We need a ring that holds the rod guide and the wiper seal in the front end of an actuator's aluminium tube, and that a mechanic can undo with a hand tool to change the seal.

The tube has an M42x1 thread, 10 mm deep from its front face. At the bottom of it lies the end of the plastic guide, 40.95 mm across with a 25.15 mm bore. The ring clamps this guide. The seal lies against the guide too: its body is 33 mm across and 5 mm long, and its lip stands 3 mm further forward, at most 28 mm across. A 25 mm rod slides through everything.

The machine's fork swings 2 mm ahead of the tube's face, so nothing may stand out. No end stop lands on the ring, so it takes only its own clamping and the drag of seal and guide. It works outdoors in splashes, -20 to +55 °C. Quantity: 4,000 a year.

The load is small, so access, seal and thread decide the shape. The ring is turned from free-cutting steel, which cuts a clean fine thread and doesn't gall in the aluminium tube as an aluminium ring could. Blackening gives it some protection from rust.

It is 8 mm long and sits 2 mm below the tube's face, out of the fork's way. The M42x1 thread takes 6.5 mm of that, about five full turns.

From behind, a pocket 33 mm across and 5 mm deep takes the seal's body. The bore then narrows to 29 mm. That leaves a 2 mm shoulder in front of the seal, lets its 28 mm lip through and stays 2 mm clear of the rod.

The front steps down to 38 mm for the last 1.5 mm. Two slots for a face spanner, 3 mm wide, are just as deep as this step, so they don't notch the thread.

CAD program (CadQuery, mm):

```python
"""Retaining ring. Z runs forward from its rear face, which lies on the guide, 10 mm behind the tube's front face."""

import cadquery as cq

EDGE = 0.5
RING_THREAD = 42
RING_L = 8
RING_FACE_D = 38
RING_STEP = 1.5
RING_BORE = 29
RING_SLOT = 3
SEAL_D = 33
SEAL_L = 5

ring = (
    cq.Workplane("XY")
    .circle(RING_THREAD / 2)
    .extrude(RING_L - RING_STEP)
    .edges("%CIRCLE")
    .chamfer(EDGE)
    .faces(">Z")
    .workplane()
    .circle(RING_FACE_D / 2)
    .extrude(RING_STEP)
    .faces(">Z")
    .workplane()
    .hole(RING_BORE)
    .faces("<Z")
    .workplane()
    .hole(SEAL_D, SEAL_L)
)

slot = (
    cq.Workplane("XY")
    .workplane(offset=RING_L - RING_STEP)
    .rect(RING_THREAD, RING_SLOT)
    .extrude(RING_STEP)
)

result = ring.cut(slot)
```
